The fan at the back of a pump motor needs a cover that guards fingers, lets air in from behind and turns it forward along the motor's fins. Measure from the frame's rear face, backward.
- Six ears on the rear shield carry the cover. They reach a radius of 67.48 mm at 0, narrow by 1° and are 13 mm long. Three have radial M4 threads at 7.5 mm, at 90°, 210° and 330°.
- The fan is 112 mm in diameter, from 29.5 to 52.5 mm, at 2,800 rpm. The shaft ends at 45.5 mm.
- A base plate lies 71 mm below the axis.
- Fins on the frame reach a radius of 68 mm, so the cover must stay behind 0.

Room air is 5 to 40 °C, with dust and splashes; people may bump against it. Volume is 10,000 a year.

Grille, shell and rounded corner come out of one mould, so this is a job for injection moulding. Glass-filled PA6 keeps a 2 mm wall stiff against bumps.

The shell starts 1 mm behind the frame, is 70 mm long and has a radius of 69.5 mm at its mouth, 1.5 mm above the base plate. Its 1° draft matches the ears, so it seats along 12 of their 13 mm. Three 4.5 mm screw holes are drilled afterwards in a jig, which spares the mould side cores.

A corner of 26 mm radius leads the air round toward the fins. Inside, 16.5 mm remains between the fan and the end wall.

The grille has 68 square holes of 6 mm, too small for a finger, at a pitch of 9 mm. Together they open about 2,400 mm² at the outer face. They taper by 3° so that they leave the tool.

The model, in CadQuery:

```python
"""Cowl.

z = 0 is the mouth, 1 mm behind the frame's rear face. z points forward, so the shell lies at negative z; y is up.
Names that end in _Y are stations along the pump, counted backward; the frame's rear face is at 178.5.
"""

import math
import cadquery as cq

COWL_Y = 179.5
END_Y = 249.5
M4_CLEAR = 4.5
COWL_ANGLES = (90, 210, 330)
COWL_R, COWL_T, COWL_CORNER, COWL_DRAFT, COWL_SCREW_Y = 69.5, 2, 26, 1, 186
COWL_L = END_Y - COWL_Y
GRILLE_R, GRILLE_STEP, GRILLE_HOLE = 41, 9, 6


def on_circle(radius, angle):
    return radius * math.cos(math.radians(angle)), radius * math.sin(math.radians(angle))


def slope(angle):
    return math.tan(math.radians(angle))


def cowl_seats(depth, station):
    """The planes of the three cowl screws, depth under the cowl's outside, for the piece at that station."""
    radius = COWL_R - depth - (COWL_SCREW_Y - COWL_Y) * slope(COWL_DRAFT)
    return [
        cq.Plane((*on_circle(radius, a), station - COWL_SCREW_Y), (0, 0, 1), (*on_circle(1, a), 0))
        for a in COWL_ANGLES
    ]


def cowl_profile(inset):
    return [
        (0, inset - COWL_L),
        (COWL_R - inset - COWL_L * slope(COWL_DRAFT), inset - COWL_L),
        (COWL_R - inset, 0),
        (0, 0),
    ]


def cowl_body(inset):
    return (
        cq.Workplane("XZ")
        .polyline(cowl_profile(inset))
        .close()
        .revolve(360, (0, 0, 0), (0, 1, 0))
        .faces("<Z")
        .edges()
        .fillet(COWL_CORNER - inset)
    )


cowl = cowl_body(0).cut(cowl_body(COWL_T))

steps = [GRILLE_STEP * i for i in range(-4, 5)]
grille = [(x, y) for x in steps for y in steps if 0 < math.hypot(x, y) < GRILLE_R]
cowl = cowl.cut(
    cq.Workplane("XY", origin=(0, 0, -COWL_L))
    .pushPoints(grille)
    .rect(GRILLE_HOLE, GRILLE_HOLE)
    .extrude(2 * COWL_T, taper=3)
)

for face in cowl_seats(0, COWL_Y):
    cowl = cowl.cut(cq.Workplane(face).workplane(offset=1).circle(M4_CLEAR / 2).extrude(-2 * COWL_T))

result = cowl
```
